A laser cutting arm hangs from the middle of a portal beam. This piece gives the arm's mounting plate a flat seat under the beam.

- Beam: weldable steel box, 500 mm wide, 10 mm wall, outside corners rounded at 25 mm. Its underside isn't flat enough for the plate, and joining will distort it further.
- Mounting plate: 1,050 mm along the beam, 500 across, 24.7 thick. Six M16 × 45 screws come up through it, at −200, 0 and +200 mm across the beam and ±340 mm along it, from the middle.
- Load: 235 kg hanging from the mounting plate, which itself weighs 100 kg, with a tilting moment of 5,000 N m in any direction.
- At most 40 mm may be lost under the beam.
- Dry workshop; 40 a year.

The beam's 10 mm wall is too thin for M16 threads and can't be faced, so a thick plate is welded under it and machined afterwards. It is flame-cut from 35 mm S235, 1,110 × 480 mm. At that width its edges stand 15 mm over the beam's rounded corners, which leaves a groove for the weld, 15 mm deep and 5 mm wide at its mouth.

Facing takes 2 mm off a length of 1,054 mm, so the mounting plate drops in with 2 mm to spare at each end. The two raw ends stay proud. Each has two 9 mm holes, which vent the gap behind the pad while it is welded on. They can't take clamps for milling, since the beam's wall closes them: the beam itself is clamped, clear of the cutter.

The six threads are drilled 27 mm deep in the finished 33 mm, so they stay blind. The screws engage by 45 − 24.7 = 20 mm. Across the beam, the moment pulls 5,000 × 0.2 / (4 × 0.2²) = 6.3 kN on an outer screw, and the weight adds 335 × 9.81 / 6 = 0.55 kN, which is little for M16.

CAD program (build123d, mm):

```python
"""Robot pad."""

import math
from build123d import *

PITCH = {3: 0.5, 4: 0.7, 5: 0.8, 6: 1, 8: 1.25, 10: 1.5, 12: 1.75, 16: 2, 20: 2.5}
FACED = 2
TOOLING_D = 9  # vent holes in the two raw ends


def grid(xs, ys):
    return [(x, y) for x in xs for y in ys]


def both(v):
    return (-v, v)


BOX_W = 500
PAD_L = 1110
PAD_T = 35 - FACED
MOUNT_L = 1050
PAD_W, PAD_SEAT, PAD_TOOLING = BOX_W - 20, MOUNT_L + 4, grid(both(180), both(541))
MOUNT_SCREWS, PAD_THREAD = grid((-200, 0, 200), both(340)), 21
DOWN = (Align.CENTER, Align.CENTER, Align.MAX)
FLIP = Rot(180, 0, 0)
CUT = Mode.SUBTRACT


def lift(z):
    return Pos(0, 0, z)


def under(z):
    """The face at z, looked at from below: y of its spots is mirrored."""
    return lift(z) * FLIP


def holes(face, spots, d, depth):
    with Locations(face), Locations(*spots):
        Cylinder(d / 2, depth, align=DOWN, mode=CUT)


def tapped(face, spots, m, engaged):
    """Blind threads for screws that go in by engaged."""
    holes(face, spots, m, engaged + 3 * PITCH[m])


def slab(face, sketch, depth, mode=Mode.ADD):
    """A sketch on a face, extruded along its normal (against it if depth is negative)."""
    add(face * Solid.extrude(sketch, (0, 0, depth)), mode=mode)


def oblong(w, h, r, at=(0, 0)):
    return band([(at[0] + sx * (w / 2 - r), at[1] + sy * (h / 2 - r), r) for sx, sy in ((1, 1), (-1, 1), (-1, -1), (1, -1))])


def block(x, y, z):
    return Solid.make_box(x[1] - x[0], y[1] - y[0], z[1] - z[0], Plane((x[0], y[0], z[0])))


def rim_angles(circles):
    """The direction in which each straight of a band faces."""
    pairs = zip(circles, circles[1:] + circles[:1])
    return [math.atan2(b[1] - a[1], b[0] - a[0]) - math.acos((a[2] - b[2]) / math.dist(a[:2], b[:2])) for a, b in pairs]


def band(circles, inset=0.0):
    """The face inside a band stretched round circles (x, y, r), listed anticlockwise."""
    angles, edges = rim_angles(circles), []
    on = lambda c, a: (c[0] + (c[2] - inset) * math.cos(a), c[1] + (c[2] - inset) * math.sin(a))
    for k, c in enumerate(circles):
        start, end = angles[k - 1], angles[k]
        edges.append(Edge.make_three_point_arc(on(c, start), on(c, start + (end - start) % math.tau / 2), on(c, end)))
        edges.append(Edge.make_line(on(c, end), on(circles[(k + 1) % len(circles)], end)))
    return Face(Wire(edges))


with BuildPart() as pad:
    slab(lift(-FACED), oblong(PAD_W, PAD_L, 10), PAD_T + FACED)
    add(block(both(PAD_W), both(PAD_SEAT / 2), (-FACED, 0)), mode=CUT)
    holes(lift(PAD_T), PAD_TOOLING, TOOLING_D, PAD_T + FACED)
    tapped(under(0), MOUNT_SCREWS, 16, PAD_THREAD)

result = pad.part
```
